- Carries the front of the left track of a small robot, and closes the front below its floor beside that track.
- Datum: robot's middle x = 0, torso front y = 0, ground z = 0; left is negative x, y runs to the rear.
- Above: the floor's underside at z = 56, held together with it by M4 screws at x = -104, y = 24 and 60.
- Outside: the track's side plate at x = -122, with M5 threads at y = 53 and 67, z = 41.
- Behind: a pan starts at y = 78.
- Keep at least 25 mm above the ground.
- Load: the whole 118 N on one track, shared with its rear mount. So 59 N upward at x = -159.
- Indoor floors, knocks from the front; 200 a year.

Two faces at right angles have to be joined, and a third closed off. One bent sheet does all three, with no tool of its own at 200 a year. I take 2 mm 5052, which bends well, and powder-coat it because it shows.

The top plate lies under the floor, from x = -62 to the outer bend. The outer leg comes down to z = 32 and lies against the track's plate, with two 5.5 mm holes.

That bend is the weak place. It is 31 mm long, and 59 N act 41 mm outside it: 59 × 41 / (31 × 2² / 6) = 117 MPa. 5052-H32 yields at about 190.

The front apron hangs down to z = 33, with a rounded lobe to 30.5 and a 10 mm corner at its inner end. It has its own bend, separate from the outer leg's, so the blank folds without a corner seam.

The model, in build123d:

```python
"""Left bracket."""

import functools
from build123d import *

X, Y, Z = Vector(1, 0, 0), Vector(0, 1, 0), Vector(0, 0, 1)
SHEET = 2
CLEAR = {2: 2.4, 2.5: 2.9, 3: 3.4, 4: 4.5, 5: 5.5}  # ISO 273 medium clearance holes
TRACK_X, TRACK_W = 159, 74
HULL_X = TRACK_X - TRACK_W / 2
MOUNT_Z = 41
BRACKET_BOLT_Y = (53, 67)
FLOOR_Z = 58
BRACKET_X, BRACKET_Y, BRACKET_FOOT_Z, BRACKET_BUMP = 62, (8, 75), 33, (78, 30.5, 14)
WALL_FOOT_X = 104
WALL_FOOT_Y = (24, 60, 110, 170)
BASE = (Align.CENTER, Align.CENTER, Align.MIN)
CUT = Mode.SUBTRACT


def block(x0, x1, y0, y1, z0, z1, mode=Mode.ADD):
    with Locations((min(x0, x1), min(y0, y1), min(z0, z1))):
        Box(abs(x1 - x0), abs(y1 - y0), abs(z1 - z0), align=Align.MIN, mode=mode)


def bosses(d, points, way, length, mode=Mode.ADD):
    with Locations(*[Plane(Vector(p), z_dir=way) for p in points]):
        Cylinder(d / 2, length, align=BASE, mode=mode)


def holes(d, points, way, depth):
    bosses(d, points, way, depth, CUT)


def flange(start, end, out, turn, t, leg):
    """A right-angled bend of inner radius t along start-end, which lies on its inner face, and a leg that stands leg above that face."""
    start, end = Vector(start), Vector(end)
    with BuildSketch(Plane(start, x_dir=out, z_dir=out.cross(turn))) as section:
        with Locations((0, t)):
            Circle(2 * t)
            Circle(t, mode=CUT)
            Rectangle(2 * t, 2 * t, align=(Align.MIN, Align.MAX), mode=Mode.INTERSECT)
        with Locations((t, t)):
            Rectangle(t, leg - t, align=Align.MIN)
    extrude(section.sketch, amount=(end - start).length, dir=(end - start).normalized())


def across(y):
    """The plane y = constant, with the robot's x and z as its own x and y; it faces forward."""
    return Plane((0, y, 0), x_dir=X, z_dir=-Y)


def mirrored(part):
    with BuildPart() as other:
        add(mirror(part, Plane.YZ, mode=Mode.PRIVATE))
    return other.part


@functools.cache
def make_right_bracket():
    top, (y0, y1) = FLOOR_Z - SHEET, BRACKET_Y
    bump_x, bump_z, bump_r = BRACKET_BUMP
    side = HULL_X - 2 * SHEET
    with BuildPart() as bracket:
        block(BRACKET_X, side, y0 + 2 * SHEET, y1, top - SHEET, top)
        flange((side, BRACKET_BOLT_Y[0] - 9, top - SHEET), (side, y1, top - SHEET), X, -Z, SHEET, top - SHEET - MOUNT_Z + 9)
        flange((BRACKET_X, y0 + 2 * SHEET, top - SHEET), (side, y0 + 2 * SHEET, top - SHEET), -Y, -Z, SHEET, 6)
        with BuildSketch(across(y0 + SHEET)) as apron:
            Polygon((BRACKET_X, top - 7), (BRACKET_X, BRACKET_FOOT_Z), (side, BRACKET_FOOT_Z), (side, top - 7), align=None)
            fillet(apron.vertices().group_by(Axis.Y)[0].sort_by(Axis.X)[0], 10)
            with BuildSketch(mode=Mode.ADD):
                with Locations((bump_x, bump_z + bump_r)):
                    Circle(bump_r)
                    Rectangle(2 * bump_r, bump_r, align=(Align.CENTER, Align.MIN), mode=CUT)
        extrude(amount=SHEET)
        holes(CLEAR[5], [(side, y, MOUNT_Z) for y in BRACKET_BOLT_Y], X, 2 * SHEET)
        holes(CLEAR[4], [(WALL_FOOT_X, y, top) for y in WALL_FOOT_Y[:2]], -Z, SHEET)
    return bracket.part


@functools.cache
def make_left_bracket():
    return mirrored(make_right_bracket())


result = make_left_bracket()
```
